Design the frame that gives a drone's blow-moulded hopper a true edge for its lid. The hopper's mouth is a rounded polygon 376 mm wide and 346 mm long whose trimmed edge is uneven and whose walls may stray or grow by up to 1.5 mm a side; with that edge as z = 0 and y forward from the hopper's origin, the mouth runs from y = -104 to 242, has its corners, rounded to 20 mm, at (0, -104), (±150, -100), (±188, -62), (±188, 160), (±125, 238) and (0, 242), and has 4.5 mm holes in its sides at y = -20 and 120, 8 mm down. The lid rests at z = 3, hinges on 4 mm pins at y = -118, z = 8 through lugs 4.5 mm wide at x = ±90, and its front catch hooks under at z = -14. It meets fertiliser, sun and knocks from sacks; 30,000 a year.

A blown mouth is too rough to carry a hinge and a catch, so the rim hides the edge and provides both. I mould it in PP, which resists fertiliser and takes knocks. The sun makes plain PP brittle, so it must be a UV-stabilised impact copolymer.

The section is an upside-down L: a 2.7 mm flange over the edge and a skirt 14 mm deep outside it. The skirt stands at least 1.7 mm off the wall all round for scatter and growth, except at the screws, and the flange clears the trimmed edge by 0.3 mm. It reaches 12 mm inside the mouth's outline and still leaves an opening about 350 x 320 mm.

The long flat sides would be drawn in by the screws, so a pad at each one fills the gap to 0.2 mm. The skirt's lower edge is what the lid's catch grips.

At the back, two pairs of lugs stand 5.4 mm apart round the lid's 4.5 mm lugs. Their holes are drilled to 3.9 mm in a jig so that the pins hold by themselves.

The part in CadQuery (millimetres):

```python
"""Lid rim. z counts from the ground under the drone: the hopper's trimmed edge, the brief's z = 0, lies at HOPPER_TOP."""

import cadquery as cq

HOPPER_TOP = 848
HOPPER_MOUTH = [(0, -104), (150, -100), (188, -62), (188, 160), (125, 238), (0, 242)]
RIM_PLAY = 2
LID_HINGE, LID_HINGE_X, RIM_SCREWS = (-118, 856), 90, (-20, 120)


def mouth_slab(grow, z0, z1, draft=0):
    """The hopper's mouth, grown all round."""
    points = HOPPER_MOUTH + [(-a, b) for a, b in HOPPER_MOUTH[-2:0:-1]]
    face = cq.Face.makeFromWires(cq.Wire.makePolygon([cq.Vector(x, y, 0) for x, y in points], close=True))
    wire = face.fillet2D(20, face.Vertices()).outerWire().offset2D(grow)[0]
    return cq.Workplane("XY").add(wire).toPending().extrude(z1 - z0, taper=draft).translate((0, 0, z0))


RIM_T = 3
RIM_SKIRT = 14
RIM_GAP = 0.3
LID_PIN_D = 4
LID_Z = HOPPER_TOP + RIM_T
RIM_LUG_X = (2.55, 7)


def rim_skin():
    y, z = LID_HINGE
    lug_x = sum(RIM_LUG_X) / 2
    lug_t = RIM_LUG_X[1] - RIM_LUG_X[0]
    lugs = [x + s * lug_x for x in (LID_HINGE_X, -LID_HINGE_X) for s in (1, -1)]
    feet = (
        cq.Workplane("XY", origin=(0, 0, HOPPER_TOP - RIM_SKIRT))
        .pushPoints([(x, y + 4.25) for x in lugs])
        .rect(lug_t, 19.5)
        .extrude(LID_Z - 0.5 - (HOPPER_TOP - RIM_SKIRT), taper=0.6)
    )
    ears = (
        cq.Workplane("XY", origin=(0, 0, LID_Z - 1))
        .pushPoints([(x, y - 0.15) for x in lugs])
        .rect(lug_t - 0.3, 10.3)
        .extrude(z + 5 - (LID_Z - 1), taper=0.6)
    )
    return mouth_slab(RIM_PLAY + 2.9, HOPPER_TOP - RIM_SKIRT, LID_Z, 1).union(feet).union(ears)


def rim_moulding():
    rim = (
        rim_skin()
        .cut(mouth_slab(RIM_PLAY, HOPPER_TOP - RIM_SKIRT, HOPPER_TOP + RIM_GAP, 1))
        .cut(mouth_slab(-12, HOPPER_TOP - 1, LID_Z + 1))
    )
    # a pad at each screw, where the mouth's long flat side gives
    flank = HOPPER_MOUTH[2][0]
    x0, x1 = flank + 0.1, flank + RIM_PLAY + 1
    downward = cq.Plane(origin=(0, 0, HOPPER_TOP + RIM_GAP), xDir=(1, 0, 0), normal=(0, 0, -1))
    pads = (
        cq.Workplane(downward)
        .pushPoints([(s * (x0 + x1) / 2, -y) for y in RIM_SCREWS for s in (1, -1)])
        .rect(x1 - x0, 12)
        .extrude(RIM_SKIRT + RIM_GAP - 1, taper=0.6)
    )
    return rim.union(pads)


screw_holes = (
    cq.Workplane("YZ")
    .pushPoints([(y, HOPPER_TOP - 8) for y in RIM_SCREWS])
    .circle(4.5 / 2)
    .extrude(200, both=True)
)
pin_holes = (
    cq.Workplane("YZ")
    .pushPoints([LID_HINGE])
    .circle((LID_PIN_D - 0.1) / 2)
    .extrude(200, both=True)
)

result = rim_moulding().cut(screw_holes).cut(pin_holes)
```
